Job: close the foot of a greenhouse's side wall over three bays, and carry the channel that holds the cover's lower edge.

Measure along the wall from the first post's centre, and up from the floor.

- Posts: 42.4 mm tubes at 0, 1,219, 2,438 and 3,657 mm. The part lies against their outer side. Its neighbours begin at the first and last post's centre.
- Straps round the posts are screwed to it 38.2 mm each side of a post's centre, at heights of 62 and 154 mm.
- The channel is on the outer face at 180 mm, with twelve screws 305 mm apart, centred on the part.
- All screws are No. 12, 32 mm long, through 1.5 mm of metal.
- Post plates and welds fill the lowest 16 mm, where foam tape seals.
- Wind on the cover pulls outward with about 190 N/m.
- Wet ground; 1,200 a year.

Wood suits a part that is screwed from both faces, and cedar stands wet ground well. The board is 38 x 184 mm in section, standing from 16 to 200 mm above the floor. That leaves 20 mm of wood above the channel's screws.

Strength doesn't set the thickness: 190 N/m over a 1,219 mm bay bends it with only 0.8 MPa. The screws do. They enter by 30.5 mm, and the 33 mm pilot holes still leave 5 mm of wood, so no hole comes out on the other face.

At 3,655 mm long, the board leaves 1 mm at each end for its neighbour. There are twelve 4 mm pilots inside for the straps and twelve outside for the channel, all symmetric about the middle, so one board serves either wall. It is sawn, drilled and painted.

The model, in FreeCAD:

```python
"""Middle baseboard."""

import FreeCAD as App
import Part
from FreeCAD import Vector

PITCH = 1219
BOWS = 13
POST_D = 42.4
BASE_T = 12
FOOT_Z = BASE_T + 4  # boards, jambs and panels begin above the weld beads
LENGTH_BAYS = 3
LENGTH = LENGTH_BAYS * PITCH
POST_R = POST_D / 2
PILOT_D = 4
PILOT_DEPTH = 33
STRAP_HOLE = 17
BOARD_T = 38
BOARD_H = 184
STRAP_PITCH = 92
RUN_GAP = 2
BOARD_Z = FOOT_Z + BOARD_H / 2
BOARD_TOP = FOOT_Z + BOARD_H
STRAP_Z = (BOARD_Z - STRAP_PITCH / 2, BOARD_Z + STRAP_PITCH / 2)
MIDDLE_BOARD = (RUN_GAP / 2, LENGTH - RUN_GAP / 2)
LOCK_PITCH, BASE_SCREWS = 305, 12  # channels are screwed every foot
BASE_LOCK_Z = BOARD_TOP - 20  # the film laps over the baseboard and is wired to its outer face

BASE_SCREW_Y = [(n - (BASE_SCREWS - 1) / 2) * LOCK_PITCH for n in range(BASE_SCREWS)]
STRAP_SCREW_Y = [n * PITCH + side * (POST_R + STRAP_HOLE) for n in range(BOWS // 2) for side in (-1, 1)]


def board_pilots(start, end):
    """For straps on the inner face, and for the base channel on the outer; y runs from the board's middle."""
    inner = [(y - (start + end) / 2, z) for y in STRAP_SCREW_Y if start < y < end for z in STRAP_Z]
    outer = [(y, BASE_LOCK_Z) for y in BASE_SCREW_Y]
    return inner, outer


def baseboard(start, end):
    inner, outer = board_pilots(start, end)
    inner_pilots = [
        Part.makeCylinder(PILOT_D / 2, PILOT_DEPTH, Vector(0, y, z), Vector(1, 0, 0))
        for y, z in inner
    ]
    outer_pilots = [
        Part.makeCylinder(PILOT_D / 2, PILOT_DEPTH, Vector(BOARD_T, y, z), Vector(-1, 0, 0))
        for y, z in outer
    ]
    board = Part.makeBox(BOARD_T, end - start, BOARD_H, Vector(0, -(end - start) / 2, FOOT_Z))
    return board.cut(inner_pilots + outer_pilots)


result = baseboard(*MIDDLE_BOARD)
Part.show(result)
```
